Needed: 400,000 pinions a year for the small brushed motors of a quadcopter, turning at about 39,500 rpm in either direction with 1.4 mN m, and up to 2.3 mN m for moments. The datum is the motor's lower face. Its 1 mm shaft reaches down to -5 mm and has a knurl, 1.06 mm over the crests, from -4.6 to -1.4 mm; a boss around the shaft ends at -0.5 mm. The mating wheel has 48 teeth of module 0.35, 20 degrees, shifted by -0.5. Its axis is 9.98 mm away, its face runs from -4.4 to -2.2 mm, and it is pushed up into mesh from below. The ratio is 48 to 9. The motor goes into its mount with the pinion already on, through a slot 5 mm wide.

Nine teeth of the standard form would be undercut at 20 degrees, as anything below 17 is. A shift of +0.5 is just above the (17 - 9) / 17 = 0.47 that cures this, and the wheel's opposite shift keeps the centre distance.

PA6 is tough enough to be pressed over a knurl. The bore is 0.98 mm, 0.08 mm under the crests, with a lead-in where the shaft enters. Between bore and tooth roots 0.77 mm of plastic remains.

The pinion is 3.8 mm long and reaches the shaft's end, so it covers the wheel's face with some to spare at both sides. Its lower tooth ends are bevelled over the first 0.6 mm and reach full height just where the wheel's face begins. The tips are 4.1 mm across and pass the slot.

Teeth and bevel lie in one half of the mould, with the core pin and a pin gate in the other.

The model, in OpenSCAD:

```openscad
/*
Pinion, on the motor's axis. The motor's lower face, the datum, lies at z = MOTOR_Z, and the shaft points down from it.
*/

$fn = 96;

LEAD_IN = 0.3;
MODULE = 0.35;
PINION_TEETH = 9;
SHIFT = 0.5;
BACKLASH = 0.1;
PINION_TIP = 0.8;
PINION_ROOT = 1.4;
MOTOR_SHAFT_L = 5;
MOTOR_Z = 18.8;
PINION_BORE = 0.98;
PINION_W = 3.8;

eps = 0.01;

function polar(r, a) = r * [cos(a), sin(a)];

// Points of the arc from a through b to c.
function arc(a, b, c, n = 12) =
    let (
        u = b - a,
        v = c - a,
        centre = a + [v.y * (u * u) - u.y * (v * v), u.x * (v * v) - v.x * (u * u)] / (2 * cross(u, v)),
        p = a - centre,
        q = c - centre,
        sweep = atan2(cross(p, q), p * q)
    )
    [for (i = [0:n]) let (t = sweep * i / n)
        centre + [p.x * cos(t) - p.y * sin(t), p.x * sin(t) + p.y * cos(t)]];

// The core pin of a straight hole with a lead-in at its mouth.
module bore(d, floor, mouth) {
    neck = mouth - LEAD_IN;
    h = LEAD_IN + 0.1;
    translate([0, 0, floor - eps])
        cylinder(d = d, h = neck - floor + 2 * eps);
    translate([0, 0, neck])
        cylinder(r1 = d / 2, r2 = d / 2 + h * tan(35), h = h);
}

// Involute teeth at 20 degrees; the first one points along +x.
module gear_face(teeth, shift, tip, depth) {
    pressure = 20;
    pitch = MODULE * teeth / 2;
    base = pitch * cos(pressure);
    root = pitch + MODULE * (shift - depth);
    outer = pitch + MODULE * (shift + tip);
    function involute(r) = let (a = acos(min(base / r, 1))) tan(a) * 180 / PI - a;
    function half(r) =
        (MODULE * (PI / 2 + 2 * shift * tan(pressure)) - BACKLASH / 2) / (2 * pitch) * 180 / PI
        + involute(pitch) - involute(r);
    start = max(base, root);
    step = 360 / teeth;
    radii = [start, start + 0.4 * (outer - start), outer];

    polygon([
        for (k = [0:teeth - 1])
            let (
                mid = k * step,
                up = [for (r = radii) polar(r, mid - half(r))],
                down = [for (r = radii) polar(r, mid + half(r))]
            )
            each concat(
                arc(up[0], up[1], up[2]),
                arc(down[2], down[1], down[0]),
                root < base
                    ? [polar(root, mid + half(start)), polar(root, mid + step - half(start))]
                    : []
            )
    ]);
}

foot = MOTOR_Z - MOTOR_SHAFT_L;
tips = MODULE * (PINION_TEETH / 2 + SHIFT + PINION_TIP);

difference() {
    translate([0, 0, foot])
        linear_extrude(PINION_W)
            gear_face(PINION_TEETH, SHIFT, PINION_TIP, PINION_ROOT);

    // the teeth's ends are bevelled, to slide into mesh
    translate([0, 0, foot])
        rotate_extrude()
            polygon([
                [tips - 2 * LEAD_IN - eps, -eps],
                [tips + LEAD_IN, -eps],
                [tips + LEAD_IN, 3 * LEAD_IN]
            ]);

    bore(PINION_BORE, foot, foot + PINION_W);
}
```
